Needed: the fixed stop at a robot's shoulder. Lugs on the swinging link arm run into buffers at either end of it.

Measure from the shoulder axis and from the outer face of the reducer's flange, on which the block stands, in mm. It is held by two M16 screws at radius 270, 105 apart. Each has a hardened dowel sleeve round it, 24 in diameter and 20 proud. The two buffers are 45 in diameter and 70 long with M8 studs, centred 43 above the flange. Either may push back with 190 kN.

Block and buffers must stay in a ring-shaped channel: radius 235 to 302, 75 high. The link arm turns close round it. Splash and dust, up to 55 °C, 400 robots a year with one block each.

The curved channel sets the shape. With square ends, a buffer 70 mm long would stick out straight and its outer edge would reach radius 321, into the link arm. The ends therefore lean 30 degrees, and the buffers follow the ring.

In plan the block is a trapezium, 188 mm long outside and 132 inside, 48 mm wide and 65 mm high. Its outer corners reach radius 300. Each end has an M8 thread 12 mm deep.

The push goes mostly into the length of the block, with no finger to bend. 165 of the 190 kN lie along it, and beside a screw about 1700 mm² of section is left, so it sees about 97 N/mm² on average. But the push comes in at 30 degrees and passes the nearer screw 12 mm outside its centre. If the 600 mm² of wall outside that screw take it all, they see about 275 N/mm², and normalised C45 yields at 305. The sleeve in the round hole takes up to 200 kN, with its share of the push across the block. On 24 by 20 mm that is 417 N/mm², and the wall of a hole bears about 1.5 times the yield, or 457. Plain C45 is enough, with about a tenth to spare, sawn from normalised bar and milled.

One sleeve has a round hole and takes the push along the block. The other has a slot 2 mm longer than the sleeve, so the screws' pitch can vary. The screw heads are sunk 16 mm.

CAD program (OpenSCAD, mm):

```openscad
// A2 stop block.

$fn = 96;

eps = 1;

// M8 thread
M8 = 8;
M8_PITCH = 1.25;
M8_TAP_DRILL = 6.8;
M8_DEPTH = 12;

// M16 screw
M16_CLEAR = 17.5;
M16_SINK = 26;

function polar(radius, angle) = [radius * cos(angle), radius * sin(angle)];

function circle_of(count, diameter, first = 0) =
    [for (k = [0 : count - 1]) polar(diameter / 2, first + 360 * k / count)];

CASE_SPOTS = circle_of(16, 540, 11.25);
STOP_SCREWS = [CASE_SPOTS[11], CASE_SPOTS[12]];
STOP_BAR = [-285, -237];
STOP_HEIGHT = 65;
STOP_GRIP = 49;
SLEEVE = [24, 40];  // sleeve: diameter, length
SLEEVE_DEPTH = SLEEVE[1] / 2 + 1;
STOP_SLOT = [SLEEVE[0] + 2, SLEEVE[0] + 0.05];  // length, width
A2_STOP_LENGTH = 160;
A2_STOP_MITRE = 30;  // the ends lean, so that the buffers follow the ring between reducer and link arm
A2_STOP_FACE_Z = 43;

STOP_MIDDLE = (STOP_BAR[0] + STOP_BAR[1]) / 2;
A2_STOP_ENDS = [for (y = STOP_BAR) A2_STOP_LENGTH / 2 + (STOP_MIDDLE - y) * tan(A2_STOP_MITRE)];


// A tap needs two pitches of drilled hole under its tip.
module tapped(size, pitch, drill, depth) {
    translate([0, 0, -depth])
        cylinder(d = size, h = depth + eps);
    translate([0, 0, -depth - 2 * pitch])
        cylinder(d = drill, h = depth + 2 * pitch + eps);
}

module screw_hole() {
    translate([0, 0, -eps])
        cylinder(d = M16_CLEAR, h = STOP_HEIGHT + 2 * eps);
    translate([0, 0, STOP_GRIP])
        cylinder(d = M16_SINK, h = STOP_HEIGHT - STOP_GRIP + eps);
}

module slot(length, width) {
    hull()
        for (side = [-1, 1])
            translate([side * (length - width) / 2, 0])
                circle(d = width);
}

module bar() {
    linear_extrude(STOP_HEIGHT)
        polygon([
            [-A2_STOP_ENDS[0], STOP_BAR[0]],
            [A2_STOP_ENDS[0], STOP_BAR[0]],
            [A2_STOP_ENDS[1], STOP_BAR[1]],
            [-A2_STOP_ENDS[1], STOP_BAR[1]]
        ]);
}


difference() {
    bar();

    for (spot = STOP_SCREWS)
        translate(spot)
            screw_hole();

    translate([STOP_SCREWS[0][0], STOP_SCREWS[0][1], -eps])
        cylinder(d = SLEEVE[0], h = SLEEVE_DEPTH + eps);

    for (side = [-1, 1])
        translate([side * A2_STOP_LENGTH / 2, STOP_MIDDLE, A2_STOP_FACE_Z])
            rotate([0, 90, 90 - side * (90 - A2_STOP_MITRE)])
                tapped(M8, M8_PITCH, M8_TAP_DRILL, M8_DEPTH);

    translate([STOP_SCREWS[1][0], STOP_SCREWS[1][1], -eps])
        linear_extrude(SLEEVE_DEPTH + eps)
            slot(STOP_SLOT[0], STOP_SLOT[1]);
}
```
